The sloping front of an instrument's ABS casing is 3 mm thick and has no fixings inside. This part sits behind it and carries the display and the key board. Datum: centre of the display window, x across, y up the slope, depth inward from the front's inner face, which is gently curved. Ribs inside the front locate this part at both sides, 59.1 mm from the datum, and at its top, 24.1 mm up. The display's board seats at 14 mm depth, with screws at (±39, ±15) mm; its body, 67 × 36 mm, stands 7.5 mm toward the front, and 65 × 34 mm of it must show. The key board seats at 29 mm, with screws at (±36, −52.5) and (±54, −10.5). Seven 14.5 mm key holes must stay free, at (0, −44.5), (±24.4, −42.2), (±48, −35.2) and (±69.7, −23.9). Fingers press with up to 10 N. The supply voltage behind it calls for flame-retardant parts. Yearly number: 3,000.

Bosses square to the slope are simple to mould if the part opens along their own axis, so this is a small moulding of its own. ABS bonds well with solvent cement; the V0 grade meets the fire requirement.

A 3 mm skin follows the inside of the front and gives the cement a broad face. Two legs run down to the lower key board screws. They pass between neighbouring key holes, where 9 mm is free; at 7.3 mm wide they leave a little under 1 mm on each side.

The key board has four bosses, 5.8 mm at the tip, and the display four of 4.8 mm, all cored for self-tapping screws. A collar round the window continues the casing's opening down to the display and ends 0.2 mm short of its face, so the glass isn't pressed. Behind it a 69 × 38 mm pocket leaves the display body 1 mm all round.

The part in CadQuery (millimetres):

```python
"""Panel frame. Cemented behind the front; it frames the display and carries it and the key board.

x runs across, y up the slope and z outward. The brief's datum, the window's centre on the front's inner face, lies at (0, 58.5, 192).
The casing's form is drawn upright about its own axis, and the inverse of PANEL turns it into this frame.
"""

from math import cos, radians, sin, tan
import cadquery as cq

WALL = 3
DRAFT = 1
SEAM_Z = 54
DECK_Z = 194
STATION_STEP = 15
STATIONS = [  # from front to back: seam r, crease z, ridge r, ridge z, lean of the front, deck r, rake of the base
    (194.5, 71, 192.5, 73.5, 0.39, 131.5, 1.7),
    (192, 71, 189.5, 75, 0.38, 130, 1.55),
    (181.5, 71.5, 173.5, 86, 0.33, 126.5, 1.2),
    (163, 81, 150, 119, 0.23, 123, 0.95),
    (147, 109, 134.5, 158, 0.18, 121.5, 0.8),
    (138.5, 142, 126, 180, 0.15, 121, 0.65),
    (135, 160, 123, 191.5, 0.15, 121, 0.6),
    (137, 165, 124.5, 192.5, 0.15, 123.5, 0.6),
    (144, 166, 132, 192.5, 0.15, 131, 0.7),
    (145, 166, 134.5, 192.5, 0.15, 133.5, 0.7),
    (136, 166, 127.5, 192.5, 0.15, 126.5, 0.7),  # the back
    (127.5, 166, 121.5, 192.5, 0.15, 120.5, 0.7),
    (125, 166, 119.5, 192.5, 0.15, 118.5, 0.7)]
PANEL = cq.Location((0, 0, 0), (1, 0, 0), 90 - 23)
KEY_BOARD_Z = 163
KEY_BOARD_SCREWS = [(s * x, y) for x, y in ((36, 6), (54, 48)) for s in (1, -1)]
DISPLAY_W, DISPLAY_H, DISPLAY_Y, DISPLAY_Z, DISPLAY_T = 65, 34, 58.5, 178, 7.5
GLASS_Z = DISPLAY_Z + DISPLAY_T + 0.2
DISPLAY_SCREWS = [(x, y) for x in (-39, 39) for y in (-15, 15)]
FRAME_T, FRAME_SIDE, FRAME_TOP = 3, 59, 82.5


def outline(*corners):
    """A face through corners (x, y) or (x, y, radius)."""
    points = [c[:2] for c in corners]
    sketch = cq.Sketch().polygon(points + points[:1])
    for x, y, radius in (c for c in corners if len(c) == 3):
        sketch = sketch.vertices(cq.selectors.NearestToPointSelector((x, y, 0))).fillet(radius).reset()
    return sketch


def both_sides(*corners):
    return outline(*corners, *[(-c[0], *c[1:]) for c in reversed(corners)])


def peg(x, y, d, tip, root, draft=0.5):
    """A boss or cored hole, d across at its tip, that widens toward its root."""
    length = abs(root - tip)
    return cq.Solid.makeCone(
        d / 2, d / 2 + length * tan(radians(draft)), length, cq.Vector(x, y, tip), cq.Vector(0, 0, root - tip))


def block(x, y, width, depth, tip, root, draft=DRAFT):
    """The same for a rib or slot."""
    grow = 2 * abs(root - tip) * tan(radians(draft))
    return (
        cq.Workplane("XY", origin=(x, y, tip))
        .rect(width, depth)
        .workplane(offset=root - tip)
        .rect(width + grow, depth + grow)
        .loft(ruled=True)
    )


def ring(rows):
    """A closed curve round the body through one (r, z) for each station, mirrored to the left."""
    half = [cq.Vector(r * sin(radians(k * STATION_STEP)), -r * cos(radians(k * STATION_STEP)), z) for k, (r, z) in enumerate(rows)]
    points = [cq.Vector(-p.x, p.y, p.z) for p in half[:0:-1]] + half
    across = cq.Vector(-rows[-1][0] * radians(STATION_STEP), 0, 0)
    edge = cq.Edge.makeSpline(points, tangents=[across, across], parameters=list(range(len(points))), scale=False)
    return cq.Wire.assembleEdges([edge])


def seam(inset, z):
    return ring([(s[0] - inset, z) for s in STATIONS])


def skin(*bands):
    """A solid from bands of rings: smooth within a band, creased between bands."""
    faces = [face for band in bands for face in cq.Solid.makeLoft(band).Faces()]
    ends = [cq.Face.makeFromWires(wire) for wire in (bands[0][0], bands[-1][-1])]
    return cq.Solid.makeSolid(cq.Shell.makeShell([ends[0], *faces, ends[1]])).fix()


def flanks(inset, foot_z):
    """The housing's bands: upright wall, swept shoulder and flared front."""
    def front(t):
        rows = []
        for _, _, ridge_r, ridge_z, lean, deck_r, _ in STATIONS:
            ridge_z = min(ridge_z, DECK_Z - 1.3 * inset)  # inside, the small step under the deck's edge is smoothed out
            high = DECK_Z - ridge_z
            r = deck_r + high * lean * (1 - t) + (ridge_r - deck_r - high * lean) * (1 - t) ** 7
            rows.append((r - inset * (0.85 - 0.4 * lean), ridge_z + high * t - inset))
        return ring(rows)

    foot = seam(inset, foot_z)
    crease = ring([(r - inset - (z - SEAM_Z) * tan(radians(DRAFT)), z - inset) for r, z, *_ in STATIONS])
    flare = [front(t) for t in (0, 0.08, 0.2, 0.35, 0.5, 0.7, 0.85, 1)]
    return [foot, crease], [crease, flare[0]], flare


def hull(inset=0):
    return skin(*flanks(inset, SEAM_Z - inset))


def reveal(grow=0):
    """The display's window. It widens outward, so that a level slide in the casing's mould can core the casing's opening."""
    inner, outer = [
        cq.Sketch().rect(width + 2 * grow, height + 2 * grow).vertices().fillet(corner + grow).reset()
        for width, height, corner in ((DISPLAY_W, DISPLAY_H, 1), (DISPLAY_W + 4, DISPLAY_H + 12, 4))
    ]
    return (
        cq.Workplane("XY")
        .placeSketch(inner, outer.moved(cq.Location(cq.Vector(0, 0, 13))))
        .loft()
        .translate((0, DISPLAY_Y, GLASS_Z))
    )


def frame_room():
    """The panel frame's outline, drawn through the front."""
    room = both_sides(
        (32.5, 32, 3), (32.5, 1, 2), (39.8, 1, 2), (39.8, 33, 4),
        (FRAME_SIDE, 42, 3), (FRAME_SIDE, 53, 3), (44, FRAME_TOP, 4))
    return cq.Workplane("XY").placeSketch(room).extrude(60).translate((0, 0, 150))


within = [hull(inset).moved(PANEL.inverse) for inset in (WALL, WALL + FRAME_T)]

frame = frame_room().cut(cq.Workplane(obj=within[1]))
for x, y in KEY_BOARD_SCREWS:
    frame = frame.union(cq.Workplane(obj=peg(x, y, 5.8, KEY_BOARD_Z, 205)))
for x, y in DISPLAY_SCREWS:
    frame = frame.union(cq.Workplane(obj=peg(x, DISPLAY_Y + y, 4.8, DISPLAY_Z, 205)))
frame = (
    frame.union(reveal(1.6))
    .intersect(cq.Workplane(obj=within[0]))
    .cut(reveal())
    .cut(block(0, DISPLAY_Y, DISPLAY_W + 4, DISPLAY_H + 4, GLASS_Z, DISPLAY_Z))
)
for x, y in KEY_BOARD_SCREWS:
    frame = frame.cut(cq.Workplane(obj=peg(x, y, 2.1, KEY_BOARD_Z + 13, KEY_BOARD_Z)))
for x, y in DISPLAY_SCREWS:
    frame = frame.cut(cq.Workplane(obj=peg(x, DISPLAY_Y + y, 1.7, DISPLAY_Z + 6, DISPLAY_Z)))

result = frame
```
